A geared servo has to stand exactly over the spindle that it turns, and this foot joins it to the head's plate. On the common axis, with z = 0 at the plate's top, the plate has a 38 mm bore, 9 mm deep; the servo above has a 22 mm pilot 2 mm high, four M3 threads 6 mm deep at 14 mm from the axis, and an 8 mm shaft that passes down through the plate. A housing of 56 x 42 mm with 3.5 mm corner chamfers stands on the foot round the servo, and its screws come up through the plate at (±23.5, ±9). Peak torque is 0.6 N m, and the coupling below takes small errors of alignment only. The robot has two such heads, which makes 400 feet a year.

Alignment comes first, so the foot has a locating diameter on each side: a 37.98 mm spigot, 2 mm high, for the plate, and a 22.02 mm bore, 2.5 mm deep, for the servo's pilot. Each has 0.02 mm of play on diameter, so together they can put the servo at most 0.02 mm off the axis, plus what the two are out of line with each other.

It is milled from 6061 plate, with the outline of the housing and 7 mm thick. The fitting faces are masked when it is painted.

Four M3 screws enter from the spigot's side. Their heads sink into counterbores that leave 3.8 mm of metal, so M3 x 8 screws reach 4.2 mm into the servo and nothing stands out below. The counterbores end 2 mm inside the spigot's edge, which stays whole. A 14 mm hole clears the shaft by 3 mm all round. Four 3.4 mm holes pass the housing's screws.

CAD program (build123d, mm):

```python
"""Case foot."""

from build123d import *

CLEAR = {3: 3.4, 4: 4.5, 5: 5.5, 6: 6.6, 8: 9}
COUNTERBORE = {3: 6, 4: 8, 5: 9.5, 6: 11}
LEAD_IN, SMALL_LEAD_IN = 0.5, 0.3
FIT = 0.02  # the spigot is so much under the plate's bore, and the pilot's bore so much over the pilot
UP = (0, 0, 1)
DOWN = (0, 0, -1)
BOTH = (-1, 1)
CASE_SPIGOT = (38, 2)
CASE_W = 56
CASE_D = 42
CASE_CORNER = 3.5
CASE_FOOT_T = 7
CASE_PORTS = [(s * 23.5, t * 9) for s in BOTH for t in BOTH]
SERVO_PILOT = 22
SERVO_HOLES = [(14, 0), (0, 14), (-14, 0), (0, -14)]
CUT = Mode.SUBTRACT
ON, UNDER = (Align.CENTER, Align.CENTER, Align.MIN), (Align.CENTER, Align.CENTER, Align.MAX)


def facing(point, way):
    return Plane(Vector(point), z_dir=way).location


def level(points, z, dx=0, dy=0):
    return [(x + dx, y + dy, z) for x, y in points]


def disc(d, zs, mode=Mode.ADD):
    with Locations((0, 0, min(zs))):
        Cylinder(d / 2, abs(zs[1] - zs[0]), align=ON, mode=mode)


def drilled(points, way, d, depth):
    with Locations(*[facing(p, way) for p in points]):
        Cylinder(d / 2, depth, align=UNDER, mode=CUT)


def counterbored(points, way, m, depth, grip):
    drilled(points, way, CLEAR[m], depth)
    drilled(points, way, COUNTERBORE[m], depth - grip)


def bored(points, way, d, depth, lead=LEAD_IN):
    """A fitting bore with its lead-in chamfer."""
    drilled(points, way, d, depth)
    with Locations(*[facing(p, way) for p in points]):
        Cone(d / 2, d / 2 + lead, lead, align=UNDER, mode=CUT)


def case_outline():
    with BuildSketch() as outline:
        Rectangle(CASE_W, CASE_D)
        chamfer(outline.vertices(), CASE_CORNER)
    return outline.sketch


with BuildPart() as part:
    extrude(case_outline(), CASE_FOOT_T)
    disc(CASE_SPIGOT[0] - FIT, (-CASE_SPIGOT[1], 0))
    chamfer(part.edges().sort_by(Axis.Z)[0], LEAD_IN)
    bored([(0, 0, CASE_FOOT_T)], UP, SERVO_PILOT + FIT, 2.5, SMALL_LEAD_IN)  # the gearhead's pilot
    disc(14, (-CASE_SPIGOT[1], CASE_FOOT_T), CUT)
    counterbored(level(SERVO_HOLES, -CASE_SPIGOT[1]), DOWN, 3, CASE_FOOT_T + CASE_SPIGOT[1], 3.8)
    drilled(level(CASE_PORTS, 0), DOWN, CLEAR[3], CASE_FOOT_T)

result = part.part
```
